The front housing of a crusher needs a lid over the hollow beam above its feed mouth. With x from the centre plane, y from the foot's front edge and z from its underside, the side walls stand at x ±740 to ±760 and end at z 2425. The mouth's flange is 1690 mm wide and leans back at 58.5° to the horizontal; its rear face reaches y 271 at z 2437. A cross wall at y 459 to 474 comes up under the lid, a second one meets its underside at y 571, and a tipping hood begins behind y 582. No stone strikes the lid, but it must keep dust in and rain out. 100 a year.

Nothing hits this lid, so it needs neither wear plate nor ribs: 12 mm S355, laser-cut flat and welded on. The first cross wall supports it less than 200 mm behind the flange.

At the front it is as wide as the mouth's flange, 1690 mm, back to y 485. The flange stands 85 mm out beyond each wall, and these wings brace its upper corners. Further back the lid narrows to 1496 mm. There it laps each wall by 8 mm and leaves 12 mm of the wall's edge free for a fillet weld.

The front edge is cut square and touches the leaning flange only at the top. The wedge-shaped gap below it is about 7 mm at the underside. Under the wings it takes weld metal from below without any bevelling. Between the walls it opens into the beam, which the lid closes, so no torch reaches it; there a bead laid from above, along the touching edges, joins lid and flange and keeps the rain out. The rear edge stops at y 582, just past the second cross wall's top edge and clear of the hood.

The model, in CadQuery:

```python
"""Top plate. x and y are the brief's; z = 0 is the lid's underside, at the brief's z 2425."""

from math import cos, radians, sin, tan
import cadquery as cq

WALL_IN = 740
TOP_Z = 2425
TOP_T = 12
TOP_BACK = 485
TOP_LAP = 8
MOUTH, MOUTH_ANGLE = (-329, 1480), 58.5
MOUTH_W = 1690
MOUTH_T = 12
REAR = 582  # where hood and front housing meet


def step(point, angle, ahead, left=0.0):
    """The point so far ahead of another at an angle, and so far to the left."""
    c, s = cos(radians(angle)), sin(radians(angle))
    return (point[0] + ahead * c - left * s, point[1] + ahead * s + left * c)


def at_height(point, angle, z):
    return (point[0] + (z - point[1]) / tan(radians(angle)), z)


def both_halves(half):
    return half + [(-x, y) for x, y in reversed(half)]


MOUTH_BACK = step(MOUTH, MOUTH_ANGLE, 0, -MOUTH_T)

front, rear = at_height(MOUTH_BACK, MOUTH_ANGLE, TOP_Z + TOP_T)[0], REAR

result = (
    cq.Workplane("XY")
    .polyline(both_halves([
        (MOUTH_W / 2, front),
        (MOUTH_W / 2, TOP_BACK),
        (WALL_IN + TOP_LAP, TOP_BACK),
        (WALL_IN + TOP_LAP, rear),
    ]))
    .close()
    .extrude(TOP_T)
)
```
